On a small electric aircraft the battery is plugged in by hand from the right side, and the fixed half of that connector needs a holder under the frame. Measure from the centre of the socket's mouth, y pointing inward, z up. The socket is 16 mm wide, 34 high and 26 long, with fully rounded ends. Two leads of 6.3 mm, one above the other 15 mm apart, leave its back. The frame plate's flat underside lies at z = 19.5, with M3 screws coming down through it at x ±14, y 15 and reaching 4 mm below. Allow for 100 N of push or pull by hand, and some splashes. We need 20 a year.

The push is the easy half: 100 N lands on the back wall. The pull has to be held by glue, so I surround the socket along nearly its full length. A pocket of 34.4 x 16.4 mm, 25.6 deep, offers some 2,200 mm² of bond, which the pull loads to less than 0.05 MPa.

Sintered PA12 suits a blind pocket in such small numbers, and it insulates. The walls are about 1.8 mm at the sides and the back is 2 mm, with a 10 mm wide slot that lets both leads out but stops the socket. The lower edges are rounded at 8 mm to follow the connector.

At the top a bar 37 x 9 mm forms two ears flat against the plate. They are 7.5 mm deep, so that each takes a 4 mm brass insert; threads cut in the nylon itself would wear.

The part in build123d (millimetres):

```python
"""Socket housing. Holds the battery socket under the lower plate. Its origin is the socket's mouth, and the plug comes from -y."""

from build123d import *

TUBE_Z = 154  # height of the arms and the tail spar
GAP = 35  # between two plates, in the frame and in the pods
PLATE_T = 2
FLOOR_Z = TUBE_Z - GAP / 2
UNDER_Z = FLOOR_Z - PLATE_T
PLAY = 0.4  # of a printed hole or pocket over what it takes
INSERT_D, INSERT_L = 4, 4  # brass heat-set insert M3
PLUG_AT = (-67, -34, 115)
PLUG_SIZE = (16, 34, 26)
POLE_PITCH = 15
POLE_D = 8
HOUSING_EARS = [(PLUG_AT[0] + side * 14, PLUG_AT[1] + 15) for side in (-1, 1)]


def rod(d, start, end):
    way = Vector(end) - Vector(start)
    return Solid.make_cylinder(d / 2, way.length, Plane(start, x_dir=way.cross(Vector(1, 2, 3)), z_dir=way))


def pillars(d, places, z0, z1):
    return [rod(d, (x, y, z0), (x, y, z1)) for x, y in places]


def brick(x0, x1, y0, y1, z0, z1):
    return Solid.make_box(x1 - x0, y1 - y0, z1 - z0, Plane((x0, y0, z0)))


(w, h, length), top = PLUG_SIZE, UNDER_Z - PLUG_AT[2]
ears = [(x - PLUG_AT[0], y - PLUG_AT[1]) for x, y in HOUSING_EARS]
with BuildPart() as housing:
    add(brick(-w / 2 - 2, w / 2 + 2, PLAY, length + 2, -h / 2 - 2, top))
    fillet(housing.edges().filter_by(Axis.Y).group_by(Axis.Z)[0], w / 2)
    with BuildSketch(Plane.XY.offset(top)), Locations((0, ears[0][1])):
        SlotCenterToCenter(ears[1][0] - ears[0][0], 9)
    extrude(amount=-INSERT_L - 3.5)
    with BuildSketch(Plane.XZ):
        SlotOverall(h + PLAY, w + PLAY, rotation=90)
    extrude(amount=-length, mode=Mode.SUBTRACT)
    with BuildSketch(Plane.XZ):
        SlotCenterToCenter(POLE_PITCH, POLE_D + 2, rotation=90)  # for the leads
    extrude(amount=-length - 2, mode=Mode.SUBTRACT)
    add(pillars(INSERT_D, ears, top - INSERT_L - 2, top), mode=Mode.SUBTRACT)

result = housing.part
```
